Job: hold a 4 inch loudspeaker behind the grille in a robot's skirt, with no fastener visible outside.

The grille is a field of small holes 114 mm across in a 3 mm ABS shell that curves both ways. Take its centre, square to the skin, as the axis. The speaker's mounting plane lies 27 mm behind the shell's inner face on that axis.

The speaker has a 102 mm square frame, 0.8 mm thick, with four 4.5 mm screw holes on an 81.5 mm square, in ears that reach 127 mm across the corners. Its basket is 92 mm across, and the cone's surround stands 3 mm forward of the frame. It weighs 272 g, and van jolts reach three times its weight. Sound should leave by the grille and not into the skirt. It must be possible to change the speaker. 200 a year.

The shell is curved and the speaker flat, so the part is a ring whose front edge is trimmed to the shell's inner face and bonded there all round. Closed all round, it also leads the sound to the grille. The curved edge differs at every point, and at 200 a year printing it in PETG costs less than a mould. Its flat face lies on the bed.

The outside is 128 mm, which backs the frame's corner ears. Toward the shell the wall is 5 mm thick with a 118 mm bore, just wider than the 114 mm grille. At the speaker's end it thickens inward to a 94 mm bore that clears the surround.

Four 2.8 mm pilot holes, 10 mm deep, take 3.5 mm tapping screws from behind, so the speaker comes out without breaking the bond. The jolt load is only 0.272 × 9.81 × 3 = 8 N.

CAD program (build123d, mm):

```python
"""Speaker ring. The origin is on the grille's axis in the speaker's mounting plane, 27 mm behind the shell's inner face; z points to the grille and y up the skirt."""

import math
from build123d import *

LOW = (Align.CENTER, Align.CENTER, Align.MIN)
LEFT, RIGHT = SIDES = (1, -1)  # the robot's left side is +x
WALL = 3
SKIRT_ROWS = [
    (5, 228, 228, 228, 2, 0, 0, 0),
    (30, 255, 255, 255, 2, 0, 0, 0),  # hem
    (58, 272, 272, 272, 2, 0, 0, 0),
    (100, 275, 275, 275, 2, 0, 0, 0),
    (134, 263, 271, 263, 2, 0, 0, 0),
    (158, 241, 253, 238, 2, 0, 0, 0),
    (212, 212, 213, 203, 2.05, 0, 0, 0),
    (275, 193, 171, 167, 2.2, 0, 0, 0),  # ankles
    (330, 189, 137, 134, 2.45, 6, 25, 0),
    (357, 187, 122, 121, 2.65, 16, 68, 0),
    (367, 185, 118, 118, 2.7, 22, 85, 0),
    (373, 183, 116, 116, 2.7, 24, 85, 0),  # the crease across the shins
    (378, 185, 119, 119, 2.7, 24, 85, 0),
    (384, 185, 119, 119, 2.7, 26, 84, 0),
    (410, 185, 116, 116, 2.75, 36, 63, 0),
    (455, 183, 111, 111, 2.8, 46, 27, 0),
    (490, 180, 107, 107, 2.8, 48, 0, 0),
    (510, 180, 107, 107, 2.8, 48, 0, 0),  # cuff at the knees
    (521, 178, 104, 104, 2.8, 48, 0, 0),
    (527, 172, 98, 98, 2.8, 48, 0, 0),
    (533, 167, 93, 93, 2.8, 48, 0, 0),
    (545, 165, 91, 91, 2.8, 48, 0, 0)]
ARM_ROWS = [  # the robot's arm; here only to tell its kind of row from the skirt's
    (140, 1134, 140, 1298, 0, 83),
    (164, 1137, 166, 1295, 0, 77),
    (173, 1134, 200, 1283, 0, 68),
    (178, 1128, 231, 1259, 0, 61),
    (179, 1120, 250, 1220, 0, 54),
    (179, 1110, 240, 1165, 0, 45),
    (178, 1088, 234, 1104, 0, 37),
    (179, 1035, 233, 1035, 5, 32),
    (180, 985, 232, 985, 8, 30),
    (180, 968, 231, 968, 8, 29),
    (180, 961, 231, 961, 8, 29),  # elbow
    (178, 956, 235, 956, 7, 33),
    (174, 944, 240, 944, 5, 38),
    (168, 914, 254, 914, -1, 46),
    (168, 868, 266, 868, -12, 50),
    (181, 815, 270, 815, -28, 46),
    (203, 766, 263, 766, -45, 32),
    (217, 741, 248, 741, -54, 18),
    (224, 732, 240, 732, -57, 9),
    (230, 731, 234, 731, -57, 2)]
CLEFT_WIDTH, CLEFT_ROUND = 36, 14
DRAFT = 0.02  # the skirt's front and back halves lean in from the seam between them


def blended(rows, s):
    """The sizes at s (0 to the last row's number), on a cubic curve that rounds off the rows' corners and ends on the first and last."""
    rows = [[2 * a - b for a, b in zip(*rows[:2])], *rows, [2 * a - b for a, b in zip(rows[-1], rows[-2])]]
    k = min(max(int(s), 0), len(rows) - 4)
    t = s - k
    weights = ((1 - t) ** 3, 3 * t**3 - 6 * t**2 + 4, -3 * t**3 + 3 * t**2 + 3 * t + 1, t**3)
    return [sum(w * v for w, v in zip(weights, column)) / 6 for column in zip(*rows[k:k + 4])]


def outline(row, angle):
    """A point of a row's section; the angle (radians) runs from +x toward +y."""
    c, s = math.cos(angle), math.sin(angle)
    if len(row) == len(ARM_ROWS[0]):
        x0, z0, x1, z1, y, half = row
        return Vector(x0 + (x1 - x0) * (1 + c) / 2, y + half * s, z0 + (z1 - z0) * (1 + c) / 2)
    z, half, front, back, n, cleft, vee, bow = row
    full = (abs(c) ** n + abs(s) ** n) ** (-1 / n)
    across = full * c
    slope = (math.hypot(across, 0.1) - 0.1) / 0.76  # the V is round at its point and level over the outer sixth
    depth = (back if s > 0 else front) - cleft * math.exp((CLEFT_ROUND - math.hypot(half * across, CLEFT_ROUND)) / CLEFT_WIDTH)
    return Vector((half - DRAFT * depth * full * abs(s)) * across, depth * full * s, z + vee * slope / (1 + slope**12) ** (1 / 12) + bow * abs(across) ** 2.5)


def skin(rows, s, angle, depth=0):
    """The point so deep under the skin, and the skin's outward normal there."""
    row, step = blended(rows, s), 0.001
    along = outline(blended(rows, s + step), angle) - outline(blended(rows, s - step), angle)
    normal = (outline(row, angle + step) - outline(row, angle - step)).cross(along).normalized() * (-1 if rows is ARM_ROWS else 1)
    return outline(row, angle) - normal * depth, normal


def skin_at(rows, z, degrees, depth=0):
    """The plane that touches the skin at a height and a bearing, with its z pointing outward and its x level."""
    low, high, angle = 0, len(rows) - 1, math.radians(degrees)
    for _ in range(24):
        s = (low + high) / 2
        low, high = (s, high) if (outline(blended(rows, s), angle).Z < z) == (rows is not ARM_ROWS) else (low, s)
    point, normal = skin(rows, s, angle, depth)
    return Plane(point, Vector(0, 0, 1).cross(normal), normal)


def lining(rows, z0, z1, bearing0, bearing1, depth, way):
    """All that lies beyond a patch of the surface so deep under the skin: it trims a block to fit the wall."""
    net = [[skin_at(rows, z0 + (z1 - z0) * i / 12, bearing0 + (bearing1 - bearing0) * k / 12, depth).origin for k in range(13)] for i in range(13)]
    return Solid.extrude(Face.make_surface_from_array_of_points(net, tol=0.005, min_deg=3, max_deg=5), Vector(way) * 60)


GLUE = 0.1
GRILLE_Z = 278
GRILLE = skin_at(SKIRT_ROWS, GRILLE_Z, -90)


def grid(dx, dy, x=0, y=0):
    return [(x + a * dx / 2, y + b * dy / 2) for a in SIDES for b in SIDES]


SPEAKER_DEPTH, SPEAKER_HOLES = 30, grid(81.5, 81.5)
SPEAKER = GRILLE.offset(-SPEAKER_DEPTH).location

wall = lining(SKIRT_ROWS, GRILLE_Z - 75, GRILLE_Z + 80, -125, -55, WALL + GLUE, GRILLE.z_dir)
with BuildPart() as holder:
    with BuildSketch(Plane.XZ):
        Polygon((47, 0), (64, 0), (64, 40), (59, 40), (59, 15), (47, 10), align=None)
    revolve(axis=Axis.Z)
    add(SPEAKER.inverse() * wall, mode=Mode.SUBTRACT)
    with Locations(*SPEAKER_HOLES):
        Cylinder(1.4, 10, align=LOW, mode=Mode.SUBTRACT)

result = holder.part
```
